Each pole of a 12 A contactor closes when this piece joins two fixed contact tips, 9.5 to either side of its centre, through 3 mm silver-alloy discs welded to it. It rides in a window of the sliding carrier, 4.5 high and 4.8 long in the direction of travel, through a bar 9.6 thick, and a spring of 2.8 inside diameter presses on its back with up to 2.5 N; it must slide 1.1 in the window, not slip out endways, and go in after the discs are welded on. Walls stand 12.3 from the centre at both ends and 3.7 in front of it, and 800,000 are needed a year.

The piece must conduct, and stay firm after welding and near arcs. Copper-chromium-zirconium conducts a little less well than pure copper but keeps its strength when hot, and a die blanks it from 0.8 mm strip.

It is 22.4 mm long, so 0.2 mm of metal remains beyond each disc, and 5 mm wide at the ends. The waist is 4.1 mm, free in the 4.5 mm window. It carries 12 / (4.1 x 0.8) = 3.7 A/mm². With 1.25 N at each tip and a 9.5 mm lever, it bends at about 27 MPa.

The wider ends form shoulders on both sides of the carrier's bar and keep the bridge from slipping out. Turned 45 degrees about its length, it measures (5 + 0.8) x 0.71 = 4.1 mm and still passes the window.

A half-sheared pip, 2.2 mm in diameter and 0.4 mm high, centres the spring without a further piece. Tumbling rounds the edges.

The model, in build123d:

```python
"""Contact bridge."""

from build123d import *

CORNER = 0.6
PLAY = 0.2
TIP_Y = 9.5
TIP_D = 3
BRIDGE_T, BRIDGE_W, WAIST, PIP_D, PIP_H = 0.8, 5, 4.1, 2.2, 0.4
BRIDGE_L = 2 * (TIP_Y + PLAY) + TIP_D
CARRIER_Y = 4.8


def bridge_outline():
    """The shoulders beside the waist keep the bridge in its window."""
    half = [(BRIDGE_W / 2, -BRIDGE_L / 2), (BRIDGE_W / 2, -CARRIER_Y - 0.9), (WAIST / 2, -CARRIER_Y),
            (WAIST / 2, CARRIER_Y), (BRIDGE_W / 2, CARRIER_Y + 0.9), (BRIDGE_W / 2, BRIDGE_L / 2)]
    return half + [(-x, -y) for x, y in half]


with BuildPart() as bridge:
    with BuildSketch() as blank:
        Polygon(*bridge_outline(), align=None)
        fillet(blank.vertices(), CORNER)
    extrude(amount=BRIDGE_T)
    with Locations((0, 0, BRIDGE_T)):
        Cylinder(PIP_D / 2, 2 * PIP_H)  # half-sheared pip for the spring
    Cylinder(PIP_D / 2, 2 * PIP_H, mode=Mode.SUBTRACT)

result = bridge.part
```
